People lean on top of our guide robot, and its thin top panel needs help between two legs. Please design the member under it.

Heights are from the floor, the rest from the tower's centre. The legs stand at x ±135, y −46. Each ends at z 1,225.8 in an M4 stud 6 mm long that points up. The panel's underside is 3 mm below a skin that crests at z 1,254 and is crowned to radius 1,800 both ways. Other parts leave you x ±147 and y −90 to −30.

Take 200 N straight down in the middle, indoors. We build 150 robots a year with one each.

The load makes a bending moment of 200 × 270/4 = 13.5 Nm between the legs. A rib 8 mm wide fills the height from the legs' tops to the panel, about 24 mm in the middle. It alone sees 13,500/(8 × 24.4²/6) = 17 MPa, which sintered PA12 carries with room to spare.

A flange 290 × 30 mm and 2.35 mm thick lies along the panel's underside and follows its crown, with 0.15 mm left for adhesive. It spreads the hand's load and gives the bond its area. A flat bar would touch only in the middle, as the panel drops 5 mm towards the legs.

At each end a 12 mm boss has a 5 mm hole, 7 mm deep, for a heat-set M4 insert that takes the leg's stud. Rib, crowned flange and bosses print as one piece without a tool, which suits 150 a year.

The model, in FreeCAD:

```python
"""Cap beam."""

import FreeCAD as App
import Part
from FreeCAD import Vector

WALL = 3
GLUE = 0.15
HEIGHT = 1254
TOP_R = 1800
BRACKET_HOLES = 92
FRAME = 135
FRAME_TOP = 1190
CAP_BEAM_Y = -BRACKET_HOLES / 2
WASHER_T = 0.8
CAP_BOSS_Z = FRAME_TOP + WASHER_T + 35


def prism(width, height, radius, z0, z1):
    """An upright block with rounded corners, centred on the beam."""
    corner = Vector(-width / 2, CAP_BEAM_Y - height / 2, z0)
    body = Part.makeBox(width, height, z1 - z0, corner)
    upright = [e for e in body.Edges if e.BoundBox.ZLength > (z1 - z0) / 2]
    return body.makeFillet(radius, upright)


def crown(inset):
    """All that lies under the crowned top, which is spherical over the beam."""
    return Part.makeSphere(TOP_R - inset, Vector(0, 0, HEIGHT - TOP_R))


def top_layer(body, outer, inner):
    """A piece of the crowned top, between two depths under the skin."""
    return body.common(crown(outer)).cut(crown(inner))


def cap_boss(x, y):
    base = Vector(x, y, CAP_BOSS_Z)
    boss = Part.makeCylinder(6, HEIGHT - CAP_BOSS_Z, base)
    boss = boss.cut(Part.makeCylinder(5 / 2, 7, base))
    return boss.common(crown(WALL + 1))


layer = top_layer(
    prism(2 * FRAME + 20, 30, 6, FRAME_TOP - 20, HEIGHT + 10), WALL + GLUE, WALL + 2.5
)
rib = prism(2 * FRAME - 8, 8, 1, CAP_BOSS_Z, HEIGHT).common(crown(WALL + 1))
boss = cap_boss(-FRAME, CAP_BEAM_Y)
other_boss = boss.mirror(Vector(0, 0, 0), Vector(1, 0, 0))

beam = layer.multiFuse([rib, boss, other_boss]).removeSplitter()

result = beam
Part.show(result)
```
